- Pivot pin for one side of a hand-posed elbow; it also carries the springs that give the joint its friction.
- Datum: inner face of a fixed aluminium lug, 4 mm thick, with a 5.1 mm hole countersunk on its outside. Nothing may stand out there.
- Stack inward from the datum: friction washer 1 mm; moving lug 3 mm, reamed 12 mm; friction washer 1 mm; steel washer 1 mm, which must not turn; two disc springs of 11.2 mm bore, each 0.6 mm thick and 1.4 mm high when free, 1.8 mm high together at 400 N.
- The force must be adjustable from between the lugs, and wear taken up.
- The same stack faces it from the other side; its datum is 32 mm away.
- Radial load: 2 kN on the moving lug, from a sideways pull on the hand.
- 160 a year.

Nothing may stand out of the outer lug, so a countersunk M5 screw pulls this sleeve tight against the lug's inner face, and the other lug turns on the sleeve.

The journal is 11.95 mm in diameter and 4.2 mm long, just past the moving lug, so it never holds the washers apart. The 2 kN presses on it with 2,000 / (12 × 3) = 56 MPa.

Beyond it the sleeve is threaded M11 × 0.75 for a thin panel nut. The springs give 1 mm for 400 N, but soften as they flatten: near 400 N an eighth of a turn, 0.09 mm, changes the force by only about 12 N. Two flats, 9 mm apart, keep the steel washer still and hold the sleeve while its screw is tightened. They leave 2 mm of wall round the M5 thread.

At 11.2 mm long, two facing sleeves leave 9.6 mm between them. Free-cutting steel suits a small turned part with two threads.

The part in CadQuery (millimetres):

```python
"""Elbow sleeve. The pivot of one side. Its screw draws it tight against the outer lug, and the inner lug turns on it; the nut on its M11 x 0.75 end sets the springs"""

import cadquery as cq

SIDES = (1, -1)
AXLE_PLAY = 0.05
ELBOW_BORE, ELBOW_JOURNAL, ELBOW_FLATS, ELBOW_SLEEVE = 12, 4.2, 9, 11.2
ELBOW_THREAD = 11
LEAD_IN = 0.5

ELBOW_SLEEVE_HOLE = 5

r, end = (ELBOW_BORE - AXLE_PLAY) / 2, ELBOW_THREAD / 2

flats = (
    cq.Workplane("XY", origin=(0, 0, ELBOW_JOURNAL))
    .pushPoints([(0, s * (ELBOW_FLATS / 2 + 2)) for s in SIDES])
    .rect(ELBOW_BORE, 4)
    .extrude(ELBOW_SLEEVE)
)

result = (
    cq.Workplane("XZ")
    .polyline([(0, 0), (r - LEAD_IN, 0), (r, LEAD_IN), (r, ELBOW_JOURNAL), (end, ELBOW_JOURNAL), (end, ELBOW_SLEEVE - LEAD_IN), (end - LEAD_IN, ELBOW_SLEEVE), (0, ELBOW_SLEEVE)])
    .close()
    .revolve(360, (0, 0, 0), (0, 1, 0))
    .cut(flats)
    .faces(">Z")
    .workplane(origin=(0, 0, ELBOW_SLEEVE))
    .hole(ELBOW_SLEEVE_HOLE)
)
```
